Small doors on a sheet steel control box turn on a loose 8 mm rod, which passes through the box's top and bottom walls. These are only 2 mm thick and lie 16 mm from the door's edges, so the rod needs a firm hold close to the door. One part does this at each end of each rod.

- It sits on the inner face of the top or bottom wall and can be welded there.
- In front is a frame strip, whose back is 6 mm from the rod's axis; it can be welded to as well.
- The door needs 0.6 mm of free play at each end.
- Free room: 18 mm behind the axis, but only 8 mm in the last 4 mm before the door's edge, where a foam seal stands; 25 mm to the side wall.
- Load: a door of about 2 kg, swung by hand.
- The finish is that of the box, for indoor use.
- 200 a year.

The door's weight is slight, so position matters more than strength. I saw a block from 20 × 12 flat bar in S235, a stock section that welds well to the box.

Half the bar's 12 mm thickness is the 6 mm from the frame strip to the rod's axis. Pushed against the strip, the block therefore stands centred on the axis without being measured. It is cut 15.4 long: the 16 mm to the door, less 0.6 for play. The lower blocks also carry the doors on their ends.

The bore is 8.3 mm for the 8 mm rod. It is drilled after the blocks are welded in, 6 mm behind the frame strip and in line with the one at the rod's other end, since welding would pull a finished hole out of line. At its thinnest the wall beside the bore is (12 - 8.3) / 2 = 1.85 mm, enough for a hand-swung door and backed by the frame strip in front.

The part in build123d (millimetres):

```python
"""Hinge block. Welded into a corner of the box, it holds the rod close to the door"""

from build123d import *

SHEET = 2
BOX_FRAME = 15
DOOR_GAP = 3
BOX_FRAME_T = 3
HINGE_INSET = 9
ROD_HOLE = 8.3
DOOR_FLOAT = 0.6
BLOCK_W, BLOCK_T, BLOCK_L = 20, 2 * (HINGE_INSET - BOX_FRAME_T), BOX_FRAME + DOOR_GAP - SHEET - DOOR_FLOAT
UP = (Align.CENTER, Align.CENTER, Align.MIN)

with BuildPart() as block:
    Box(BLOCK_W, BLOCK_T, BLOCK_L, align=UP)
    Hole(ROD_HOLE / 2)

result = block.part
```
